A wafer blade must be levelled on its robot hand without being bent. This piece joins the two. Heights count from the hand's flip axis, y from the wrist's pivot.
- Hand case: 68 mm wide, underside at z −15, front at y 195
- In that underside: M3 threads at (±18, 192) and (±8, 126), and 3 mm dowels at (±28, 192), 3 mm proud
- Blade: 2 mm sheet, underside at z −7.5, tips at y 432; M3 holes at (±24, 202) and (±24, 214), a 3 mm dowel hole at (16, 208) and a slot along x for the second dowel at (−16, 208)
- Load: 1 kg at y 325, either way up
- Pitch must be adjustable from below; any blade must fit any hand
- 200 a year

The root rocks on a rib and is set by a jack. The rib, 2 mm wide and 1 mm high, lies across the case at y 192; an M6 jack screw stands 66 mm behind it. One turn moves the blade's tips by between 3.6 and 3.7 mm. With 1 kg at y 325 the jack carries 9.81 × 133 / 66 = 20 N; turned over, the lock screws beside it do.

The lock screws stand in line with the rib and the jack, so tightening them bends nothing. One dowel hole is round and the other a slot, which fits any case without forcing. Both are 3.05 mm wide, measured after anodising, so that the root can rock on the dowels: over their 3 mm a full turn of the jack takes 3 / 66 = 0.045 mm of play, and a hole of 3.00 mm would have none and our usual slot 0.02 mm. In return the blade's tips may sit some 0.2 mm to either side.

In front of the case a ledge, 21 mm deep, rises to z −7.5 and holds the blade flat. The body is 8 mm thick for stiffness, and its tail narrows to 28 mm to save weight. I mill it from 6061, with ledge and rib in one set-up so that they stay parallel, then tumble and anodise it.

CAD program (FreeCAD, mm):

```python
"""Blade root."""

import math

import FreeCAD as App
import Part
from FreeCAD import Vector


def pair(x, y):
    return [(x, y), (-x, y)]


def corners(x, y, about=(0, 0)):
    return [(about[0] + u, about[1] + v) for u, v in pair(x, y) + pair(x, -y)]


PITCH = {2: 0.4, 3: 0.5, 4: 0.7, 5: 0.8, 6: 1, 8: 1.25, 12: 1.5}
TAP_DRILL = {2: 1.6, 3: 2.5, 4: 3.3, 5: 4.2, 6: 5, 8: 6.8, 12: 10.5}
CLEARANCE = {2: 2.4, 3: 3.4, 4: 4.5, 5: 5.5, 6: 6.6, 8: 9}
COUNTERBORE = {3: 6.5, 4: 8, 5: 10, 6: 11}
PRESS = 0.02
DRILL_POINT = 118
DOWEL_SLOT_TRAVEL, DOWEL_SLOT_PLAY, DOWEL_LEAD_IN = 0.5, 0.02, 0.3  # a dowel that clocks a piece stands in a slot that points at its first dowel or its spigot, with so much room each way
CASE_W = 68
CASE_T = 30
CASE_ROOM = (56, 118, 189)
BLADE_T = 2
BLADE_TOP = -5.5
ROOT_T, ROOT_GAP, ROOT_TAIL_W, LEDGE_Y, ROCKER_Y, ROCKER_W, LEVELLER_AT = 8, 1, 28, (198, 219), 192, 2, (0, 126)
ROOT_SCREWS, ROOT_DOWELS = pair(18, ROCKER_Y) + pair(8, LEVELLER_AT[1]), pair(28, ROCKER_Y)
ROCKER_PLAY = 0.05  # on the case's dowels, after anodising: a full turn of the jack takes 0.045
BLADE_SEAT = (0, 208)
BLADE_SCREWS, BLADE_DOWELS = corners(24, 6, BLADE_SEAT), pair(16, BLADE_SEAT[1])


def on_top(points, z=0):
    return [App.Placement(Vector(x, y, z), App.Rotation()) for x, y in points]


def beneath(points, z=0):
    return [App.Placement(Vector(x, y, z), App.Rotation(Vector(1, 0, 0), 180)) for x, y in points]


def block(x0, x1, y0, y1, z0, z1):
    return Part.makeBox(x1 - x0, y1 - y0, z1 - z0, Vector(x0, y0, z0))


def hole(part, places, *steps):
    """Cuts a hole through (diameter, depth) steps at each place."""
    outline = [Vector(0, 0, 0.3), Vector(steps[0][0] / 2, 0, 0.3), *[Vector(d / 2, 0, -depth) for d, depth in steps]]
    if steps[-1][0]:
        outline.append(Vector(0, 0, -steps[-1][1]))
    face = Part.Face(Part.makePolygon(outline + outline[:1]))
    tool = face.revolve(Vector(0, 0, 0), Vector(0, 0, 1), 360)
    return part.cut([tool.transformed(place.toMatrix()) for place in places])


def drill_end(d, depth):
    return (d, depth), (0, depth + d / 2 / math.tan(math.radians(DRILL_POINT / 2)))


def drilled(part, places, d, depth):
    return hole(part, places, (d, 0), (d, depth))


def tapped(part, places, m, depth):
    return hole(part, places, (m, 0), (m, depth), (TAP_DRILL[m], depth), *drill_end(TAP_DRILL[m], depth + 2 * PITCH[m]))


def tapped_through(part, places, m, depth):
    return drilled(part, places, m, depth)


def counterbored(part, places, m, depth):
    return hole(part, places, (COUNTERBORE[m], 0), (COUNTERBORE[m], m + 0.5), (CLEARANCE[m], m + 0.5), (CLEARANCE[m], depth))


def reamed(part, places, d, depth, blind=False):
    return hole(part, places, (d + 0.6, 0), (d, 0.3), (d, depth), *(((round(d) - 0.15, depth), *drill_end(round(d) - 0.15, depth + 1)) if blind else ()))


def dowel_slot(part, place, d, depth):
    """A slot along the place's x, with its lead-in: it clocks the piece on a dowel, and leaves that dowel's distance free."""
    t, r = DOWEL_SLOT_TRAVEL, (d + DOWEL_SLOT_PLAY) / 2
    outline = Part.Wire([
        Part.LineSegment(Vector(-t, -r, 0), Vector(t, -r, 0)).toShape(),
        Part.Arc(Vector(t, -r, 0), Vector(t + r, 0, 0), Vector(t, r, 0)).toShape(),
        Part.LineSegment(Vector(t, r, 0), Vector(-t, r, 0)).toShape(),
        Part.Arc(Vector(-t, r, 0), Vector(-t - r, 0, 0), Vector(-t, -r, 0)).toShape(),
    ])
    slot = Part.Face(outline).extrude(Vector(0, 0, -depth))
    part = part.cut(slot.transformed(place.toMatrix()))
    z = place.Base.z
    mouth = [
        e for e in part.Edges
        if abs(e.BoundBox.ZMin - z) < 0.01 and abs(e.BoundBox.ZMax - z) < 0.01
        and (e.CenterOfMass - place.Base).Length < d
    ]
    return part.makeChamfer(DOWEL_LEAD_IN, mouth)


LEDGE_Z = BLADE_TOP - BLADE_T
ROOT_Z = -CASE_T / 2 - ROOT_GAP - ROOT_T


def make_blade_root():
    """Carries the blade flat on its ledge, and rocks on a rib under the case; a jack at its tail sets the pitch, 3.7 mm at the tips for a turn, and the flip's zero sets the roll.

    The lock screws stand in line with rib and jack, so that they bend nothing.
    """
    side = [(ROOT_TAIL_W / 2, CASE_ROOM[1]), (CASE_W / 2, ROCKER_Y - ROOT_T), (CASE_W / 2, LEDGE_Y[1])]
    outline = [Vector(x, y, ROOT_Z) for x, y in side + [(-x, y) for x, y in side[::-1]]]
    root = Part.Face(Part.makePolygon(outline + outline[:1])).extrude(Vector(0, 0, ROOT_T))
    root = root.multiFuse([
        block(-CASE_W / 2, CASE_W / 2, ROCKER_Y - ROCKER_W / 2, ROCKER_Y + ROCKER_W / 2, ROOT_Z, -CASE_T / 2),
        block(-CASE_W / 2, CASE_W / 2, *LEDGE_Y, ROOT_Z, LEDGE_Z),
    ]).removeSplitter()
    root = counterbored(root, beneath(ROOT_SCREWS, ROOT_Z), 3, ROOT_T + ROOT_GAP)
    root = reamed(root, beneath(ROOT_DOWELS[:1], ROOT_Z), 3 + ROCKER_PLAY, ROOT_T + ROOT_GAP)
    root = dowel_slot(root, beneath(ROOT_DOWELS, ROOT_Z)[1], 3 + ROCKER_PLAY - DOWEL_SLOT_PLAY, ROOT_T + ROOT_GAP)  # as wide as the round hole
    root = tapped_through(root, beneath([LEVELLER_AT], ROOT_Z), 6, ROOT_T)
    root = tapped(root, on_top(BLADE_SCREWS, LEDGE_Z), 3, 7.5)
    root = reamed(root, on_top(BLADE_DOWELS, LEDGE_Z), 3 - PRESS, 6, blind=True)
    return root.removeSplitter()


result = make_blade_root()
Part.show(result)
```
